Paint and a rubber gasket separate a transformer's steel cover from its tank. One link must join them electrically at a cover bolt, and stay good outdoors for decades.

Datum: the bolt's axis, at the cover's top face; outward means away from the tank.

- Cover: 6 thick, its edge 19 outward.
- Gap with gasket: 6.
- Tank flange: 5 thick, its edge 13 outward. Inward, the tank's upright leg stands 22 from the axis.
- The bolt is M8 and clamps the link; the steel is left bare at its seats.
- Next bolts 86 away along the edge.
- Earth fault: 1 kA for 2 s.
- 500 a year.

The link should not rely on the bolt's thread, so it wraps round both edges and is clamped on the two bare faces by the same bolt. That makes a U with 17 mm between its legs: cover, gap and flange.

Copper strip, 20 x 2, is cut, bent to a 2 mm inside radius and drilled 9 mm through both legs in one go, so the holes line up. Tin lessens the copper's attack on the bare steel that it touches, but does not stop rust in the wet. Once the bolt is tight, the strap's edges, the bolt's head and nut and any steel still bare round them must be painted over, to keep water out of the seats.

The narrowest section, beside the hole, is 11 x 2 = 22 mm². At 1 kA that is 45 A/mm², which warms copper by about 22 K in 2 s. The back of the U stands 23 from the bolt, 4 clear of the cover's edge. The legs reach 10 inward, past the bolt head and well short of the tank's leg.

The model, in FreeCAD:

```python
"""Bonding strap. Folded round the edges of cover and rim, it carries the earth past their paint and the gasket."""

import FreeCAD as App
import Part
from FreeCAD import Vector

CLEAR = {3: 3.4, 5: 5.5, 6: 6.6, 8: 9, 10: 11, 12: 13.5, 16: 17.5, 30: 31}
COVER_T = 6
RIM_T = 5
STOP_BAR = 6  # square bar that limits the gasket's squeeze
BOND_W = 20
BOND_T = 2
BOND_REACH = 23
BOND_GRIP = COVER_T + STOP_BAR + RIM_T


def folded(thickness, radius):
    """The block inside the fold, grown by thickness, with its two bends rounded to this radius."""
    reach = BOND_REACH + thickness
    block = Part.makeBox(
        BOND_W,
        BOND_W / 2 + reach,
        BOND_GRIP + 2 * thickness,
        Vector(-BOND_W / 2, -BOND_W / 2, -BOND_GRIP - thickness),
    )
    bends = [
        e for e in block.Edges
        if abs(e.CenterOfMass.x) < 1e-6 and abs(e.CenterOfMass.y - reach) < 1e-6
    ]
    return block.makeFillet(radius, bends)


strap = folded(BOND_T, 2 * BOND_T).cut(folded(0, BOND_T))
hole = Part.makeCylinder(
    CLEAR[8] / 2,
    BOND_GRIP + 4 * BOND_T,
    Vector(0, 0, -BOND_GRIP - 2 * BOND_T),
)
strap = strap.cut(hole)

result = strap
Part.show(result)
```
